Two 6803 ball bearings (17 × 26 × 5 mm) carry the pan spindle of a small camera, and a 5 mm long ring with a 23.5 mm bore already separates their outer rings. We need the piece between their inner rings. During assembly the bearings are in place first; then the 17 mm spindle, chamfered by 0.3 mm, is pressed down through both while a tube supports the lower inner ring. Allow 500 N, none of which may pass through the balls. Nobody can reach the piece at that moment, so it has to be where the spindle can find it. It turns with the spindle, in dry air. Make 12 a year.

The pressing force should run from the upper inner ring through this piece to the lower one, so it is a ring exactly as long as the outer spacer, 5 mm, with both ends faced true. At 19.8 mm outside it touches the inner rings only. On its smaller end face 500 N makes about 8 MPa, nothing for stainless steel.

The bore is 17.1 mm, so that it slips over the spindle. Before that, a loose ring would sag to one side and catch the spindle's end. A collar of 23 mm diameter, 2 mm wide, round the middle keeps it within 0.3 mm of the axis inside the outer spacer. A 0.3 mm countersink at the top, with the spindle's own chamfer, takes up that much easily. The collar stays clear of both bearings by 1.5 mm. It is a simple turned part.

The model, in CadQuery:

```python
"""Inner spacer. Between the bearings' inner rings: it hands the pressing force on to the anvil, past the balls."""

import cadquery as cq

LEAD_IN = 0.3
PAN_BEARING = (17, 26, 5)
PAN_LIP_D = 23.5
RING_L = 5
THRUST_D = 19.8
RING_BORE = PAN_BEARING[0] + 0.1  # slips over the spindle
SPACER_COLLAR_D, SPACER_COLLAR_L = PAN_LIP_D - 0.5, 2  # keeps the inner spacer near the axis until the spindle is in

collar = cq.Workplane("XY", origin=(0, 0, RING_L / 2)).cylinder(SPACER_COLLAR_L, SPACER_COLLAR_D / 2)

ring = (
    cq.Workplane("XY")
    .circle(THRUST_D / 2)
    .extrude(RING_L)
    .union(collar)
    .faces(">Z")
    .workplane(origin=(0, 0, RING_L))
    .cskHole(RING_BORE, RING_BORE + 2 * LEAD_IN, 90)
)

result = ring
```
